We need the touch plate on the chest of a toy robot: the spot a child presses to get an answer. 100,000 a year.

Datum: centre of the rear face of the frame in the chest shell.
- The frame's opening is 18.4 wide x 21.2 high there, with corners of 5.7, and narrows forward by 0.6 degrees a side. The frame is 1.4 wide round it, in white ABS.
- The chest's outer surface lies 5.8 ahead of the datum at the middle, about 5 at the lower edge and 3.3 at the upper, where a tab on the chest, 10 wide, stands 0.8 higher.
- Behind the frame 3 mm is free. The plate can be fitted from inside.
- A copper touch foil, 15 x 8 x 0.1 with its tab, sticks flat to the plate's back, close to the finger.

The child must find it by feel. It is pressed or pulled with 20 N, indoors.

The foil senses through the plate, so the plate must be an insulator; white ABS also matches and cements to the shell. It is injection moulded, parts in its flange and is gated there, out of sight.

The body is 18.1 x 20.9 at the frame's rear face and tapers with the opening, which leaves 0.15 a side. It stands 1.6 proud of the chest and follows its curve, so a finger finds it. A flange 1.2 thick sits behind the frame, so a pull cannot take the plate out. A press loads the cement: 20 N on about 75 mm² is 0.3 MPa.

The back is hollowed to side walls of 1.3. The hollow's floor is flat for the foil, and leans 4 degrees to follow the chest. A lightning bolt and a slot are sunk 0.7 into the front. The five 1 mm holes in the slot are blind, so nothing reaches the foil.

CAD program (CadQuery, mm):

```python
"""Chest plate, in the robot's axes: it faces -y, and z is up. The brief's datum lies at (0, -23.6, 58.8)."""

import math
import cadquery as cq

DRAFT, RIB_DRAFT = 1.0, 0.6  # degrees, on the chest's sides; on the plate's sides and hollow
SEAM_Y = 6
CHEST_ROWS = [(35.6, 23, -12, 22, 2.6), (37.3, 30, -20, 26.5, 2.7), (41, 34.4, -25.2, 30.5, 2.7), (48, 37.3, -28.6, 33, 2.6), (55, 38, -29.5, 33.8, 2.5),
              (60, 37.3, -29.3, 33.8, 2.5), (67, 35.3, -27.8, 32.8, 2.5), (75, 33, -23.8, 30.5, 2.5), (87, 29.6, -14.5, 25, 2.5)]
PLATE_Z, PLATE, PLATE_PROUD, PLATE_RELIEF, PLATE_SEAT_Y = 58.8, (18, 20.8, 5.5), 1.6, 0.7, -23.6
PLATE_FLOOR_Y, PLATE_LEAN = -27.8, 4  # flat for the touch foil
BOLT = [(-1.7, 64.2), (-4.4, 58.3), (-0.5, 58.1), (-1.3, 54.2), (4.9, 59.7), (1.6, 59.9), (3.1, 64.2)]
SLOT_Z, SLOT, SLOT_PITCH = 51.7, (11.6, 1.6), 2.3


def slope(degrees):
    return math.tan(math.radians(degrees))


def facing(y, z=0):
    """A workplane across y, drawn in x and z; its normal is -y."""
    return cq.Workplane("XZ", origin=(0, y, z))


def rounded(width, height, radius):
    return cq.Sketch().rect(width, height).vertices().fillet(radius)


def evenly(rows, count):
    """Rows at even steps, on curves that pass through the given ones and never overshoot them."""
    steps = [math.dist(a, b) for a, b in zip(rows, rows[1:])]
    rates = [[(v - u) / h for u, v in zip(a, b)] for a, b, h in zip(rows, rows[1:], steps)]
    slopes = [rates[0], *([2 * p * q / (p + q) if p * q > 0 else 0 for p, q in zip(a, b)] for a, b in zip(rates, rates[1:])), rates[-1]]
    out = []
    for i in range(count):
        s, k = i * sum(steps) / (count - 1), 0
        while k < len(steps) - 1 and s > steps[k]:
            s, k = s - steps[k], k + 1
        t, h = s / steps[k], steps[k]
        out.append([(1 + 2 * t) * (1 - t) ** 2 * a + t * (1 - t) ** 2 * h * p + t * t * (3 - 2 * t) * b + t * t * (t - 1) * h * q
                    for a, b, p, q in zip(rows[k], rows[k + 1], slopes[k], slopes[k + 1])])
    return out


def arch(half, depth, fullness, lean, count):
    """Evenly spaced points on half a superellipse, from +half over depth to -half, and their spacing. Its sides lean in by that angle."""
    fine = []
    for k in range(201):
        rise = math.sin(k * math.pi / 200) ** (2 / fullness) if 0 < k < 200 else 0
        across = math.cos(k * math.pi / 200)
        fine.append(cq.Vector((half - slope(lean) * abs(depth) * rise) * math.copysign(abs(across) ** (2 / fullness), across), depth * rise, 0))
    run = [0.0]
    for a, b in zip(fine, fine[1:]):
        run.append(run[-1] + (b - a).Length)
    points = [fine[0]]
    for k in range(1, count):
        s = run[-1] * k / count
        i = sum(r <= s for r in run) - 1
        points.append(fine[i] + (fine[i + 1] - fine[i]) * ((s - run[i]) / (run[i + 1] - run[i])))
    return [*points, fine[-1]], run[-1] / count


def chest_body():
    """The front half of the chest."""
    wires = []
    for z, half, front, _, fullness in evenly(CHEST_ROWS, 16):
        start = cq.Vector(0, SEAM_Y, z)
        points, step = arch(half, front - SEAM_Y, fullness, DRAFT, 12)
        ways = [cq.Vector(-slope(DRAFT), way, 0).normalized() * step for way in (-1, 1)]
        curve = cq.Edge.makeSpline([start + p for p in points], tangents=ways, parameters=list(range(13)), scale=False)
        wires.append(cq.Wire.assembleEdges([curve, cq.Edge.makeLine(start + points[-1], start + points[0])]))
    return cq.Workplane(obj=cq.Solid.makeLoft(wires))


chest = chest_body()

plate = (
    facing(PLATE_SEAT_Y, PLATE_Z)
    .placeSketch(rounded(PLATE[0] + 0.1, PLATE[1] + 0.1, PLATE[2]))
    .extrude(10, taper=RIB_DRAFT)
    .intersect(chest.translate((0, -PLATE_PROUD, 0)))
    .faces("<Y").edges().fillet(0.8)
)

flange = (
    facing(PLATE_SEAT_Y, PLATE_Z)
    .placeSketch(rounded(PLATE[0] + 3.4, PLATE[1] + 1.4, PLATE[2] + 0.8))
    .extrude(-1.2)
)

# the hollow, down to the leaning floor
lean = math.radians(PLATE_LEAN)
plate_floor = cq.Plane(origin=(0, PLATE_FLOOR_Y, PLATE_Z), xDir=(1, 0, 0), normal=(0, math.cos(lean), -math.sin(lean)))
hollow = (
    facing(PLATE_SEAT_Y + 2, PLATE_Z)
    .placeSketch(rounded(PLATE[0] - 2.4, PLATE[1] - 2.4, PLATE[2] - 1.2))
    .extrude(10, taper=RIB_DRAFT)
    .intersect(cq.Workplane(plate_floor).rect(40, 40).extrude(20))
)

# what the marks take from the plate, down to the relief
marks = (
    facing(-40)
    .polyline(BOLT).close()
    .moveTo(0, SLOT_Z).slot2D(*SLOT)
    .extrude(-44)
    .cut(chest.translate((0, PLATE_RELIEF - PLATE_PROUD, 0)))
)

pins = facing(-40, SLOT_Z).rarray(SLOT_PITCH, 1, 5, 1).circle(0.5).extrude(-10.5)

result = plate.union(flange).cut(hollow).cut(marks).cut(pins)
```
